- Hollow link between a robot's forearm and the ring gear that rolls it.
- Datum: rear face of a crossed roller bearing, 80 x 120 x 16 mm, on the roll axis; forward is positive.
- Ring gear: fills the bearing's bore from 0 to 6.5, with its own O-ring against the bore at 4, and clamps the inner ring from behind.
- Lip seal, 80 mm shaft, at 38 to 48.
- Forearm: face at 52, with a recess 80 across and 3 deep.
- Eight M5 screws on a 69 mm circle run from the ring gear into the forearm.
- Through the middle: a 42 mm pipe with an 8 mm cable bundle beside it.
- Gear oil behind must not reach the cables.
- Load: 550 N m bending, 66 N m torque, 400°/s.
- 3,000 a year.

Pipe and bundle reach 21 + 8 = 29 mm from the axis, so the bore is 60 mm. The outside is 80 mm for bearing, seal and forearm alike.

The part runs from 7 to 55. An 88 mm collar from 16 to 22 bears on the front of the inner ring, so the eight long screws clamp gear, bearing, spindle and forearm in one stack. Bending loads the worst screw with 2 × 550 / (8 × 0.0345) = 4.0 kN, well within an M5 of class 12.9. The tube itself sees only about 21 MPa at its weakest section.

Oil could creep along the bearing's bore and through the joint with the ring gear. The gear's O-ring stops it from behind. Oil that has passed the rollers comes from the front, so a groove 1.2 mm deep at 10 holds a second O-ring against the bore.

I turn it from 42CrMo4, which can be hardened where the seal's lip rubs. Track and bearing seat are ground together, so the lip runs true. The 5.5 mm screw holes are drilled in a jig.

CAD program (build123d, mm):

```python
"""J4 spindle. z runs forward along the roll axis; the bearing's rear face, the brief's datum, is at z = 150."""

import math
from collections import namedtuple
from build123d import *

FLOOR = Location()
STOCK = 2.5  # on cast faces that are machined
LEAD_IN = 0.5
RING_LEAD_IN, RING_LEAD_ANGLE = 1.5, 30  # of a bore that takes an O-ring; the slimmest chamfer mill gives 30 degrees
PITCH = {3: 0.5, 4: 0.7, 5: 0.8, 6: 1, 8: 1.25, 10: 1.5, 12: 1.75, 16: 2}
CLEAR = {3: 3.4, 4: 4.5, 5: 5.5, 6: 6.6, 8: 9, 10: 11, 12: 13.5, 16: 18}
FACE_CORD, FACE_DEEP, FACE_WIDE = 1.5, 1.2, 2.1  # O-ring cord, and its groove's depth and width: 20% squeeze, 70% fill
MARK_WIDE, MARK_DEEP = 2, 2  # a pair of these slots lines up at the zero of each axis
CENTRE = (0, 0)
Faced = namedtuple("Faced", "name face outline")
Pocket = namedtuple("Pocket", "name face outline height cutter")  # the face is its floor
Slot = namedtuple("Slot", "name face start end")
Channel = namedtuple("Channel", "name face at inner outer depth")  # a ring-shaped groove in a face
Flats = namedtuple("Flats", "name face outline depth")  # on a shaft's end
Bore = namedtuple("Bore", "name face at steps cored sealed", defaults=[0, False])  # steps: (diameter, depth)
Drilled = namedtuple("Drilled", "name face spots d depth counterbore countersink reamed", defaults=[None, 0, False])
Spotfaced = namedtuple("Spotfaced", "name face spots d height")  # the face is its floor
Tapped = namedtuple("Tapped", "name face spots m depth fine", defaults=[None])
Turned = namedtuple("Turned", "outside inside", defaults=[()])  # steps along z: (diameter, from, to)


def polar(r, angle, about=CENTRE):
    return about[0] + r * math.cos(math.radians(angle)), about[1] + r * math.sin(math.radians(angle))


def circle_of(count, r, first=0, about=CENTRE):
    return [polar(r, first + k * 360 / count, about) for k in range(count)]


def oblong(a0, b0, a1, b1, r=0):
    return [(a0, b0, r), (a1, b0, r), (a1, b1, r), (a0, b1, r)]


def outward(face):
    return Vector(*[int(face[0][0] + "1") * (axis == face[0][1]) for axis in "XYZ"])


def sunk(face, by):
    return face[0], face[1] - by * int(face[0][0] + "1")


def spot(face, at=CENTRE, sink=0):
    place = list(at[:2])
    place.insert("XYZ".index(face[0][1]), face[1])
    return Vector(*place) - outward(face) * sink


def on(face, at=CENTRE, sink=0):
    """A place on a face, with z pointing out of it."""
    return Plane(spot(face, at, sink), (0, 1, 0) if face[0][1] == "X" else (1, 0, 0), outward(face)).location


def level(axis, height):
    return {"X": Plane.YZ.offset(height), "Y": Plane.XZ.offset(-height), "Z": Plane.XY.offset(height)}[axis]


def corners(outline):
    """Each corner of an outline with its radius and the directions in and out."""
    points = [Vector(*p[:2]) for p in outline]
    for k, p in enumerate(points):
        yield p, (*outline[k], 0)[2], (p - points[k - 1]).normalized(), (points[(k + 1) % len(points)] - p).normalized()


def profile(outline):
    """A sketch face from corners (a, b) or (a, b, radius)."""
    ends, edges = [], []
    for p, r, before, after in corners(outline):
        half = math.acos(max(-1, min(1, before.dot(after)))) / 2
        ends.append((p - before * r * math.tan(half), p + after * r * math.tan(half)))
        middle = p + (after - before).normalized() * r * (1 / math.cos(half) - 1) if r else None
        edges.append([Edge.make_three_point_arc(ends[-1][0], middle, ends[-1][1])] if r else [])
    for k, (_, leave) in enumerate(ends):
        reach = ends[(k + 1) % len(ends)][0]
        edges[k] += [Edge.make_line(leave, reach)] if (reach - leave).length > 1e-6 else []
    return Face(Wire(sum(edges, [])))


def prism(axis, outline, start, end):
    return Solid.extrude(level(axis, start) * profile(outline), outward(("+" + axis,)) * (end - start))


def revolved(outline):
    return Solid.revolve(Plane.XZ * profile(outline), 360, Axis.Z)


def rod(d, start, end, at=CENTRE):
    return Solid.make_cylinder(d / 2, end - start, Plane((*at, start)))


def half_section(shape):
    """Radius and z round a turned piece, with a lead-in chamfer on each outside corner."""
    outside = [(d / 2, z) for d, *span in shape.outside for z in span]
    inside = [(d / 2, z) for d, *span in shape.inside for z in span] or [(0, outside[0][1]), (0, outside[-1][1])]
    plain, section = outside + inside[::-1], []
    for k, (p, _, before, after) in enumerate(corners(plain)):
        room = min(math.dist(plain[k], plain[k - 1]), math.dist(plain[k], plain[(k + 1) % len(plain)]))
        c = LEAD_IN if room >= 2 else 0.3
        broken = p.X > 0 and room >= 1 and before.cross(after).Z > 0.5
        section += [(q.X, q.Y) for q in ((p - before * c, p + after * c) if broken else (p,))]
    return section


def turned(shape):
    return revolved(half_section(shape))


def pitch_of(cut):
    return cut.fine or PITCH[cut.m]


def drill_depth(cut):
    return cut.depth + 3 * pitch_of(cut)


def mouth(bore):
    """Width and depth of a bore's chamfer."""
    return (RING_LEAD_IN * math.tan(math.radians(RING_LEAD_ANGLE)), RING_LEAD_IN) if bore.sealed else (LEAD_IN, LEAD_IN)


def cutter(cut):
    """What a machined feature takes away."""
    over, point = 2 * STOCK, math.tan(math.radians(20))
    if isinstance(cut, (Faced, Pocket)):
        height = cut.height if isinstance(cut, Pocket) else 2 * over
        return [Solid.extrude(level(cut.face[0][1], cut.face[1]) * profile(cut.outline), outward(cut.face) * height)]
    if isinstance(cut, Slot):
        r = MARK_WIDE / 2
        return [prism(cut.face[0][1], oblong(*[v - r for v in cut.start], *[v + r for v in cut.end], r), sunk(cut.face, MARK_DEEP)[1], sunk(cut.face, -1)[1])]
    if isinstance(cut, Channel):
        return [on(cut.face, cut.at) * (rod(cut.outer, -cut.depth, 0) - rod(cut.inner, -cut.depth, 0))]
    if isinstance(cut, Flats):
        return [on(cut.face) * (rod(4 * math.hypot(*cut.outline[0]), -cut.depth, 0) - prism("Z", cut.outline, -cut.depth, 0))]
    if isinstance(cut, Bore):
        wide, deep = mouth(cut)
        r, tops = cut.steps[0][0] / 2, [deep] + [depth for _, depth in cut.steps]
        section = [(r + wide, 0.1), (r + wide, 0)] + [(d / 2, -z) for (d, depth), top in zip(cut.steps, tops) for z in (top, depth)]
        return [on(cut.face, cut.at) * revolved([(0, 0.1), *section, (0, -tops[-1])])]
    if isinstance(cut, Spotfaced):
        return [on(cut.face, at) * rod(cut.d, 0, cut.height) for at in cut.spots]
    if isinstance(cut, Tapped):
        r, core, deep = cut.m / 2, (cut.m - pitch_of(cut)) / 2, drill_depth(cut)
        section = [(r, over), (r, -cut.depth), (core, -cut.depth), (core, -deep), (0, -deep - core * point)]
    else:
        r = cut.d / 2
        section = [(r, over), (r, -cut.depth), (0, -cut.depth - r * point)]
        if cut.counterbore:
            wide, deep = cut.counterbore
            section[:1] = [(wide / 2, over), (wide / 2, -deep), (r, -deep)]
        if cut.countersink:
            section[:1] = [(cut.countersink / 2, over), (cut.countersink / 2, 0), (r, r - cut.countersink / 2)]
    hole = revolved([(0, over), *section])
    return [on(cut.face, at) * hole for at in cut.spots]


def machine(cuts, frame=FLOOR):
    """Cuts the features into the piece that is being built."""
    add([frame * tool for cut in cuts for tool in cutter(cut)], mode=Mode.SUBTRACT)


ROOT = ("-X", 202)
SPINDLE_BOLTS = circle_of(8, 34.5, 22.5)
SPINDLE_END, STACK_RINGS = 157, (154, 160)  # ring gear and spindle meet inside the J4 bearing, each with an O-ring against its bore
J4_SPINDLE = Turned([(80, SPINDLE_END, 166), (88, 166, 172), (80, 172, ROOT[1] + 3)], [(60, SPINDLE_END, ROOT[1] + 3)])
J4_SPINDLE_CUTS = [Drilled("bolt holes", ("-Z", SPINDLE_END), SPINDLE_BOLTS, CLEAR[5], 48.5)]
CORD = 2
GROOVE = {CORD: (1.6, 2.7), FACE_CORD: (FACE_DEEP, FACE_WIDE)}  # by cord: depth, width


def o_ring_groove(d, z, cord=CORD):
    deep, wide = GROOVE[cord]
    return rod(d + 1, z - wide / 2, z + wide / 2) - rod(d - 2 * deep, z - 2, z + 2)


with BuildPart() as spindle:
    add(turned(J4_SPINDLE))
    add(o_ring_groove(80, STACK_RINGS[1], FACE_CORD), mode=Mode.SUBTRACT)
    machine(J4_SPINDLE_CUTS)

result = spindle.part
```
